- Job: one of two legs that carry a beam with a robot arm hanging from its middle.
- Datum: floor level, on the leg's upright axis.
- Below: a 720 mm square foot plate, top face at 30 mm.
- Above: a 520 mm square cap plate, underside at 2600 mm. Its M20 bolts stand 222 mm in front of and behind the axis.
- The beam over the cap has upright side plates whose outer faces are 360 mm apart.
- Stiffening plates, 15 mm thick, meet each face at top and bottom, 130 mm either side of its middle.
- Load: about 6 kN down, and 1.6 kN m at the top, tipping it forward. The top may turn by no more than 0.045 mrad.
- Indoors, in cutting dust.
- 60 a year.

Stiffness decides this leg, not strength. A 360 mm square tube puts its front and rear walls under the beam's side plates, so the load runs straight down, and it leaves room for the bolts at 222 mm.

With a 20 mm wall the second moment of area is about 5.1×10⁸ mm⁴. The top then turns 1.61×10⁶ × 2570 / (210 000 × 5.1×10⁸) = 0.039 mrad. A 15 mm wall would give 0.050 and miss the limit.

The tube is S235, sawn square to 2570 mm to fit between the two plates. Its corners have a 25 mm radius, so the faces are flat to 155 mm from their middle and the stiffening plates, which end at 137.5 mm, meet flat metal. The front face has two 115 mm openings, centred 180 and 2335 mm above the floor.

The model, in CadQuery:

```python
"""Left column."""

import cadquery as cq

SECTION = 360
COLUMN_WALL = 20
TUBE_CORNER = 25
BEAM_TOP = 3000
BEAM_UNDER = BEAM_TOP - SECTION
FOOT_T = 30
CAP_T = 20
COLUMN_TOP = BEAM_UNDER - 2 * CAP_T
OPENING = 115
COLUMN_OPENINGS = (180, 2335)

bore = (
    cq.Workplane("XY")
    .workplane(offset=FOOT_T)
    .rect(SECTION - 2 * COLUMN_WALL, SECTION - 2 * COLUMN_WALL)
    .extrude(COLUMN_TOP - FOOT_T)
    .edges("|Z")
    .fillet(TUBE_CORNER - COLUMN_WALL)
)

openings = (
    cq.Workplane("XZ", origin=(0, -SECTION / 2, 0))
    .pushPoints([(0, z) for z in COLUMN_OPENINGS])
    .circle(OPENING / 2)
    .extrude(-COLUMN_WALL)
)

tube = (
    cq.Workplane("XY")
    .workplane(offset=FOOT_T)
    .rect(SECTION, SECTION)
    .extrude(COLUMN_TOP - FOOT_T)
    .edges("|Z")
    .fillet(TUBE_CORNER)
    .cut(bore)
    .cut(openings)
)

result = tube
```
